- One of three equal jaws, 120° apart, of an underwater gripper that lifts 5 kg and holds pipes; 120 a year.
- Datum: the gripper's axis and the plane of its fixed link pins. Points are (radius, distance ahead), jaws shut.
- A sliding rod's 5 mm pin is at (15, 22), in a slot 6.4 mm wide. It pulls each jaw back with up to 710 N, at the motor's current limit and full depth.
- A 5 mm pin at (50, 30) joins the jaw to two links, one on each face; they run back to (48, 0).
- 28 mm of rod travel swings the jaw open by about 47°.
- Shut, the tips nearly meet on the axis, about 125 mm ahead.
- One jaw also carries a pointer, on M3 screws at (37, 64) and (45.3, 58.5).
- Salt water and grit.

The links and the rod work in the jaw's own plane, and a flat plate also bears what a pipe or a load adds sideways: 6 mm stainless 316, laser cut, with 0.2 mm of play a side in the rod's slot. The pin holes are reamed afterwards, as they are bearings.

The rod's 710 N acts on the 35 mm between the pins and gives about 270 N at the tip. Where the jaw is 22 mm wide, 48 mm behind the grip, that bends it with 13,000 / 484 = 27 MPa. A pipe across the jaws also pushes tips sideways. Were that the whole 270 N, it would bend the plate, of which a pointer thread leaves 19 mm there, with 13,000 / (19 × 6² / 6) = 114 MPa. The tip lies 38 mm inboard of that section's middle, and the twist brings this to about 150 MPa; 316 yields at 205.

The tips stop 2.5 mm from the axis. Three 6 mm plates would touch at 3 / tan 60° = 1.7 mm, so they shut without jamming. Behind the tip, teeth face back toward the heel, the first of them a hook, so a pipe can't slip out forward. The pointer's threads are in every jaw, which keeps all three the same part.

The part in CadQuery (millimetres):

```python
"""Jaw."""

import cadquery as cq

SPIDER_PIN = (15, 22)
HEEL_PIN = (50, 30)
JAW_T = 6
PIN_D = 5
JAW_TEETH = [(2.5, 106, 0.6), (11, 111, 1), (11, 101.5, 0.6), (19.5, 104, 1), (18, 95, 0.6), (26, 95.5, 1), (23, 87, 0.6), (30, 86, 1), (26, 78, 0.6), (31, 74, 2)]
JAW_OUTLINE = [(9.5, 15.5, 5.5), (58, 22, 6), (57, 38, 8), (52, 62, 40), (41, 94, 40), (25, 118, 25), (6, 127, 3), (2.5, 127, 1), *JAW_TEETH, (27, 46, 12), (9.5, 30, 6)]
POINTER_FOOT = (37, 64)
POINTER_TIP = (109, 16)
POINTER_PITCH = 10
POINTER_WAY = (cq.Vector(*POINTER_TIP) - cq.Vector(*POINTER_FOOT)).normalized()
POINTER_SCREWS = [(cq.Vector(*POINTER_FOOT) + POINTER_WAY * s).toTuple() for s in (0, POINTER_PITCH)]


def rounded(corners):
    """A polygon through (x, y, radius) corners."""
    points = [c[:2] for c in corners]
    shape = cq.Sketch().polygon([*points, points[0]])
    for x, y, radius in corners:
        if radius:
            shape.reset().vertices(cq.selectors.NearestToPointSelector((x, y, 0))).fillet(radius)
    return shape.reset()


jaw = (
    cq.Workplane("XY")
    .placeSketch(rounded(JAW_OUTLINE))
    .extrude(JAW_T)
    .faces(">Z").workplane(origin=(0, 0, JAW_T))
    .pushPoints([SPIDER_PIN, HEEL_PIN])
    .hole(PIN_D)
    .faces(">Z").workplane(origin=(0, 0, JAW_T))
    .pushPoints([p[:2] for p in POINTER_SCREWS])
    .hole(3)  # tapped through, at the thread's diameter
)

result = jaw
```
